We need the shell of a small servo motor, 1,000 a year. Measure from its rear face and the motor axis, with x toward the cap's screws. A 39 mm bearing plate fills 0 to 12 mm; a 2 mm dowel at 8.5 stands out of its rim to radius 21, on +x. The stator stack, 38 mm across, is bonded in from 33 to 133. Its 33 mm windings reach 10 mm further at both ends.

At 155 a 1 mm plate covers the whole front face, with sealant on both sides. A 43 mm steel nose clamps it, with a 26 mm spigot reaching back to 145.5 and six M2.5 screws on radius 15.5, the first on +x, entering 6.7 mm. The rear cap copies your outline. It has M3 screws at x 25, y ±15.5, each in a 5.5 mm collar that enters 1.5 mm. An M3 earth screw sits at x 25.3, y 0.

Torque is 1.4 N m, and there is no fan. Stay within 50 mm width and x 35.

The section hardly changes over 155 mm, so I extrude it in 6063-T6, which also leads the stator's heat away. 1,000 a year is only about 155 m of profile, but a profile die is cheap and saves milling the outside.

The outline is a U, 43 mm wide like the nose: half round on one side, with a flat back at x 31 that takes the rear screws outside the stator. Two hollows lighten the back. Between them stands a 6.6 mm web, solid for the earth screw and for the dowel's slot, and the corners stay solid round the M3 threads. The hollows' outer walls are 2 mm. The front plate closes them.

The bores are cut from both ends: 39 mm for the plate, 38.05 mm for the stator and its glue, then a shoulder down to 35 mm that stops the stack at 133. A 9 mm front wall holds the 26 mm spigot bore and gives the six M2.5 screws their thread. Counterbores of 5.6 mm locate the cap by its collars.

The part in build123d (millimetres):

```python
"""Motor housing. Its rear face is z = 0; names that end in _Z count from the cap's rear face, 45 mm further back."""

import math
from build123d import *

MOTOR_W, MOTOR_BACK_X, MOTOR_BEVEL = 43, 31, 2.5  # U section: half round, with a flat back
HOUSING_Z = 45
NOSE_Z = 201
EDGE, LEAD = 0.5, 0.3  # broken edges; small lead-ins
PITCH = {2: 0.4, 2.5: 0.45, 3: 0.5}
STOP_D = 5.5
DRILL_POINT = 0.3
CORNER_SCREWS = [(25, -15.5), (25, 15.5)]  # these two of the cap's screws go into the housing
CAP_PILOT_L, CAP_PILOT_BORE = 1.5, STOP_D + 0.1  # their stops reach into counterbores, and locate the cap
EARTH_AT, REAR_TAP_DEEP = (25.3, 0), 9
HOUSING_WALL, PORT_R, WEB_W, VOID_CORNER, END_PLATE_T = 2, 3.8, 6.6, 1.6, 1
HOUSING_END_Z = NOSE_Z - END_PLATE_T
PLATE_D = 39
PLATE_END_Z = 57
DOWEL_D = 2
DOWEL_SLOT_W, DOWEL_SLOT_X, DOWEL_SLOT_END_Z = DOWEL_D + 0.1, 22.2, 55.5  # for the dowel in the bearing plate's rim
STATOR_D = 38
STACK_Z = 78
STACK_L = 100
STATOR_GLUE = 0.05
STATOR_RIM_D = 35
WALL_Z = 191
SPIGOT_D = 26
NOSE_SCREWS = 6
NOSE_SCREW_R = 15.5
STACK_END_Z = STACK_Z + STACK_L
BOTTOM = (Align.CENTER, Align.CENTER, Align.MIN)
TOP = (Align.CENTER, Align.CENTER, Align.MAX)
BACKWARD = Rot(180, 0, 0)


def polar(r, degrees):
    return r * math.cos(math.radians(degrees)), r * math.sin(math.radians(degrees))


def contour(origin, *corners):
    """A turned contour as (diameter, z) from its piece's origin. A corner is (diameter, station), or (diameter, station, chamfer)."""
    points = []
    for k, (d, z, *broken) in enumerate(corners):
        if not broken:
            points.append((d, z - origin))
            continue
        inward = -1 if k in (0, len(corners) - 1) and broken[0] > 0 else 1  # at an end face; a bore's chamfer is negative
        for other in (k - 1, k + 1):
            to_d, to_z = corners[other][:2] if 0 <= other < len(corners) else (d + inward, z)
            step = abs(broken[0]) / math.hypot((to_d - d) / 2, to_z - z)
            points.append((d + (to_d - d) * step, z + (to_z - z) * step - origin))
    return [(round(d, 3), round(z, 3)) for d, z in points]


def half_section(outside, inside=None):
    """The face that is revolved, between an outer and an inner contour."""
    inside = inside or [(0, outside[0][1]), (0, outside[-1][1])]
    with BuildSketch(Plane.XZ) as section:
        with BuildLine():
            Polyline(*[(d / 2, z) for d, z in [*outside, *reversed(inside)]], close=True)
        make_face()
    return section.sketch


def drilled(d, deep, core=None, core_deep=None):
    """A blind hole down from z = 0: tapped or reamed to d, then the drill's bore and its point."""
    core, core_deep = core or d, core_deep or deep
    steps = [(0, -core_deep - DRILL_POINT * core), (core, -core_deep), *([(core, -deep), (d, -deep)] if core_deep > deep else []), (d, 0), (0, 0)]
    with BuildPart() as hole:
        with BuildSketch(Plane.XZ):
            with BuildLine():
                Polyline(*[(across / 2, z) for across, z in steps], close=True)
            make_face()
        revolve(axis=Axis.Z)
    return hole.part


def tapped(size, deep):
    return drilled(size, deep, size - PITCH[size], deep + 3 * PITCH[size])


NOSE_SPOTS = [polar(NOSE_SCREW_R, k * 360 / NOSE_SCREWS) for k in range(NOSE_SCREWS)]


def motor_outline():
    """The extruded section of housing and cap."""
    with BuildSketch() as outline:
        Rectangle(MOTOR_BACK_X, MOTOR_W, align=(Align.MIN, Align.CENTER))
        chamfer(outline.vertices().group_by(Axis.X)[-1], MOTOR_BEVEL)
        Circle(MOTOR_W / 2)
    return outline.sketch


def housing_voids():
    """Two hollows in the extrusion's back, between the stator's wall, the screw ports and the earth stud's web."""
    with BuildSketch() as void:
        with Locations((0, WEB_W / 2)):
            Rectangle(MOTOR_BACK_X - HOUSING_WALL, MOTOR_W / 2 - HOUSING_WALL - WEB_W / 2, align=Align.MIN)
        Circle(STATOR_D / 2 + HOUSING_WALL, mode=Mode.SUBTRACT)
        with Locations(Vector(CORNER_SCREWS[1]) - Vector(PORT_R, PORT_R)):
            RectangleRounded(MOTOR_W, MOTOR_W, PORT_R, align=Align.MIN, mode=Mode.SUBTRACT)
        offset(amount=-VOID_CORNER)
        offset(amount=VOID_CORNER)
        mirror(about=Plane.XZ)
    return void.sketch


HOUSING_BORE = contour(HOUSING_Z, (PLATE_D, HOUSING_Z, -LEAD), (PLATE_D, PLATE_END_Z), (STATOR_D + STATOR_GLUE, PLATE_END_Z), (STATOR_D + STATOR_GLUE, STACK_END_Z),
                       (STATOR_RIM_D, STACK_END_Z), (STATOR_RIM_D, WALL_Z), (SPIGOT_D, WALL_Z), (SPIGOT_D, HOUSING_END_Z, -EDGE))


def dowel_slot():
    with BuildSketch() as slot, Locations((DOWEL_SLOT_X, 0)):
        SlotOverall(3 * DOWEL_SLOT_W, DOWEL_SLOT_W, align=(Align.MAX, Align.CENTER))
    return slot.sketch


length = HOUSING_END_Z - HOUSING_Z
with BuildPart() as housing:
    extrude(motor_outline(), amount=length)
    extrude(housing_voids(), amount=length, dir=(0, 0, 1), mode=Mode.SUBTRACT)
    revolve(half_section(HOUSING_BORE), Axis.Z, mode=Mode.SUBTRACT)
    with Locations(Plane.XY.offset(length)), Locations(*NOSE_SPOTS):
        Cylinder(2.5 / 2, HOUSING_END_Z - WALL_Z, align=TOP, mode=Mode.SUBTRACT)  # M2.5 for the nose
    with Locations(*[Pos(*spot) * BACKWARD for spot in (*CORNER_SCREWS, EARTH_AT)]):
        add(tapped(3, REAR_TAP_DEEP), mode=Mode.SUBTRACT)
    with Locations(*CORNER_SCREWS):
        Cylinder(CAP_PILOT_BORE / 2, CAP_PILOT_L, align=BOTTOM, mode=Mode.SUBTRACT)
    extrude(dowel_slot(), amount=DOWEL_SLOT_END_Z - HOUSING_Z, mode=Mode.SUBTRACT)

result = housing.part
```
